48 reeds in every harmonica are each fixed to a metal plate at one point. This fastener must hold the reed still for years, as any looseness kills the tone.

- Plate: 1 mm nickel silver with a Ø1 hole. It may be countersunk on the face away from the reed.
- Reed: a hard stainless pad 0.5 mm thick, 3.5 × 3.2 mm, also with a Ø1 hole, 1.8 mm behind the edge of the reed's slot.
- A thin film valve lies flat over the plate's far face, so nothing may stand above it.
- Load: 3 kPa on a tongue of 18 × 2 mm, which pries the pad about the slot's edge.
- Wet breath.
- 240,000 a year.

The load is tiny: 0.003 × 36 = 0.11 N, acting 9 mm beyond the slot's edge, pulls 0.11 × 9 / 1.8 = 0.5 N on the fastener. What matters is that nothing shifts, so I use a rivet whose shank swells to fill both holes as it is set.

It is soft 304 stainless, which upsets without cracking and resists breath. The head is a 90° cone, 1.6 mm across and 0.3 mm deep, and lies flush under the valve. The shank is 1 mm and passes through 1.5 mm of plate and pad. The tail is upset to a disc 1.6 mm across and 0.3 mm high, well inside the pad.

At 240,000 a year it is cold-headed from wire, with a longer tail that supplies the metal for upsetting. The reed can be centred in its slot before the rivet is set.

CAD program (CadQuery, mm):

```python
"""Rivet. As set: it fills both holes, and its tail is upset on the reed's pad."""

import cadquery as cq

PLATE_T = 1
REED_T = 0.5
RIVET_D = 1
RIVET_HEAD = 1.6
RIVET_HEAD_H = 0.3


def rivet(shank, height):
    """Countersunk head on Z = 0, shank up to the height."""
    sunk = (RIVET_HEAD - shank) / 2
    return (
        cq.Workplane("XZ")
        .polyline([
            (0, 0),
            (RIVET_HEAD / 2, 0),
            (shank / 2, sunk),
            (shank / 2, height),
            (0, height),
        ])
        .close()
        .revolve(360, (0, 0, 0), (0, 1, 0))
    )


tail = (
    cq.Workplane("XY", origin=(0, 0, PLATE_T + REED_T))
    .circle(RIVET_HEAD / 2)
    .extrude(RIVET_HEAD_H)
)

result = rivet(RIVET_D, PLATE_T + REED_T).union(tail)
```
